- Joins two folding blades to a drone's motor. Datum: the rotor axis and the motor's top face.
- Motor: a spigot 8 mm across and 4 high, and two M3 threads 8 mm either side of the axis.
- Blades: pivots 22 mm either side, in line with the threads. Each root is 20 mm wide with a rounded end. With washers and spring it fills 7.2 mm between hub and a cover plate, which the motor's M3 screws hold on top.
- Each blade turns on a steel sleeve, 7.97 mm outside, clamped between hub and plate by a countersunk M4 bolt from below.
- Each blade folds 93.5 degrees either way and must stop there.
- At 5,200 rpm each blade pulls outward with 1,250 N; the motor's torque peaks at 1.8 N m.
- Required: 800 a year, for wet outdoor use.

Blade pull decides the material. Hub and cover plate share it, about 625 N each, through the ends of the sleeve. I sink the sleeve 1.2 mm into an 8 mm seat. Less the sleeve's 0.3 mm chamfer, the seat carries 625 / (8 x 0.9) = 87 MPa, which 7075 takes easily. The bolt then only clamps.

The hub is a bar 5 mm thick and 18 wide, with round ends about the pivots. In its middle a block rises to 12.2 mm. This sets the 7.2 mm gap for the blades, gives the cover plate a solid seat, and stops the folding roots with its flanks. It is 22.5 mm long and 28 wide, sized so that a root meets it at 93.5 degrees.

An 8 mm bore centres the hub on the spigot. The top is milled from a block; turned over, the hub is faced and countersunk. Then it is anodised, since bare 7075 pits in the wet, above all beside steel. The bore and the seats must measure 8 mm after anodising.

The part in build123d (millimetres):

```python
"""Propeller hub."""

import math
from build123d import *

CLEAR = {3: 3.4, 4: 4.5, 5: 5.5}
LEAD_IN = 0.5
MOTOR_SHAFT = 8
PIVOT_AT, PIVOT_HOLE, HUB_SCREW_AT, COUNTERSINK = 22, 4.2, 8, 9
BLADE_FOLD = 93.5
ROOT_W = 20
ROOT_T = 5
BLADE_WASHER, BLADE_SPRING = (16, 8.2, 0.8), (16, 8.2, 0.4, 0.6)  # the disc spring, 0.9 high when free, presses with 140 N and sets the blade's friction
HUB_T = 5
HUB_W = 18
HUB_BLOCK_W = 28
HUB_BLOCK_R = 2
HUB_BLEND = 2.8
HUB_H = HUB_T + BLADE_SPRING[3] + ROOT_T + 2 * BLADE_WASHER[2]
SLEEVE_SEAT = 8
SLEEVE_SUNK = 1.2
TOE_IN = math.radians(BLADE_FOLD - 90)
HUB_BLOCK_L = 2 * (PIVOT_AT + HUB_BLOCK_R - (ROOT_W / 2 + HUB_BLOCK_R + (HUB_BLOCK_W / 2 - HUB_BLOCK_R) * math.sin(TOE_IN)) / math.cos(TOE_IN))
CUT = Mode.SUBTRACT
UP = (Align.CENTER, Align.CENTER, Align.MIN)


def rod(d, at, way, length, mode=Mode.ADD):
    with Locations(Plane(origin=at, z_dir=way)):
        Cylinder(d / 2, length, align=UP, mode=mode)


def lead_in(d, at, way, size=LEAD_IN):
    with Locations(Plane(origin=at, z_dir=way)):
        Cone(d / 2 + size, d / 2, size, align=UP, mode=CUT)


def corners(sketch, test):
    return sketch.vertices().filter_by(lambda v: test(v.X, v.Y))


PIVOTS = [(PIVOT_AT, 0), (-PIVOT_AT, 0)]
HUB_SCREWS = [(HUB_SCREW_AT, 0), (-HUB_SCREW_AT, 0)]

with BuildPart() as hub:
    with BuildSketch() as plan:
        SlotCenterToCenter(2 * PIVOT_AT, HUB_W)
        RectangleRounded(HUB_BLOCK_L, HUB_BLOCK_W, HUB_BLOCK_R)
        fillet(corners(plan, lambda x, y: abs(abs(y) - HUB_W / 2) < 0.01 and abs(x) < PIVOT_AT - 1), HUB_BLEND)
    extrude(amount=HUB_T)
    with BuildSketch():  # stops the folding blades
        RectangleRounded(HUB_BLOCK_L, HUB_BLOCK_W, HUB_BLOCK_R)
    extrude(amount=HUB_H)
    with BuildSketch():
        Circle(MOTOR_SHAFT / 2)
        with Locations(*HUB_SCREWS):
            Circle(CLEAR[3] / 2)
        with Locations(*PIVOTS):
            Circle(PIVOT_HOLE / 2)
    extrude(amount=HUB_H, mode=CUT)
    lead_in(MOTOR_SHAFT, (0, 0, 0), (0, 0, 1))
    for x, y in PIVOTS:
        lead_in(PIVOT_HOLE, (x, y, 0), (0, 0, 1), (COUNTERSINK - PIVOT_HOLE) / 2)  # for ISO 10642 M4
        rod(SLEEVE_SEAT, (x, y, HUB_T), (0, 0, -1), SLEEVE_SUNK, CUT)

result = hub.part
```
